One ornamental floor claw is wanted for the flank of an exhibit's cast base. It should look as if it grips the floor, like the fittings on old treatment tables, but it carries only its own weight.

Measure from the line where the wall meets the deck, upward along the wall. The wall leans inward by 2° and is open below 180 mm. It has two M5 threads, 11 mm deep, at 190 and 207 mm, one above the other. The deck's edge is 158 mm out from the wall; stay within 150 mm. The claw must not touch the deck, which is painted. Allow up to 50 mm along the wall. It is seen from close by, indoors.

Nothing loads this piece, so its outline is the whole task. A flat profile cut from 12 mm 6061-T6 plate gives that outline in one operation, and dark anodising finishes it.

An ear 14 mm deep lies against the wall up to 215 mm. Two 5.5 mm holes run through it, edge to edge, at 190 and 207 mm. They leave 3.25 mm of metal on each side, enough for a part of roughly 0.3 kg.

From the ear an arm slants down and out to a palm at 112 mm. Three prongs spread from the palm, the outermost reaching about 126 mm from the wall. Their tips end 4 mm above the datum line, and the wall's lean lifts the outer ones a little more, so none scratches the deck. The prong corners are rounded.

The model, in CadQuery:

```python
"""Claw."""

import math
import cadquery as cq

CLEAR = {3: 3.4, 4: 4.5, 5: 5.5, 6: 6.6, 8: 9, 10: 11}
FITTING_T = 12
CLAW_SCREWS = (190, 207)
EAR = 14


def outline(plane, corners):
    """A polygon of (u, v) or (u, v, radius) corners, from a sharp first corner."""
    points = [cq.Vector(*c[:2]) for c in corners]
    line = cq.Workplane(plane).moveTo(*corners[0][:2])
    for i in range(1, len(corners)):
        corner = points[i]
        if len(corners[i]) == 2:
            line = line.lineTo(corner.x, corner.y)
            continue
        back = (points[i - 1] - corner).normalized()
        ahead = (points[(i + 1) % len(points)] - corner).normalized()
        reach = corners[i][2] / math.tan(back.getAngle(ahead) / 2)
        start, end = corner + back * reach, corner + ahead * reach
        line = line.lineTo(start.x, start.y).tangentArcPoint((end.x, end.y), relative=False)
    return line.close()


prongs = [corner for root, tip in ((-92, -122), (-58, -78), (-24, -26)) for corner in ((root - 8, 52, 4), (tip - 7, 4, 4), (tip + 7, 4, 4), (root + 8, 52, 4))]
claw = outline(
    "XZ",
    [(0, 215), (-EAR, 215, 3), (-EAR, 180, 6), (-62, 112, 6), (-100, 112, 8), *prongs, (-12, 112, 8), (-34, 112, 4), (0, 165, 10)],
).extrude(FITTING_T / 2, both=True)
screws = (
    cq.Workplane("YZ", origin=(-EAR, 0, 0))
    .pushPoints([(0, h) for h in CLAW_SCREWS])
    .circle(CLEAR[5] / 2)
    .extrude(EAR)
)

result = claw.cut(screws)
```
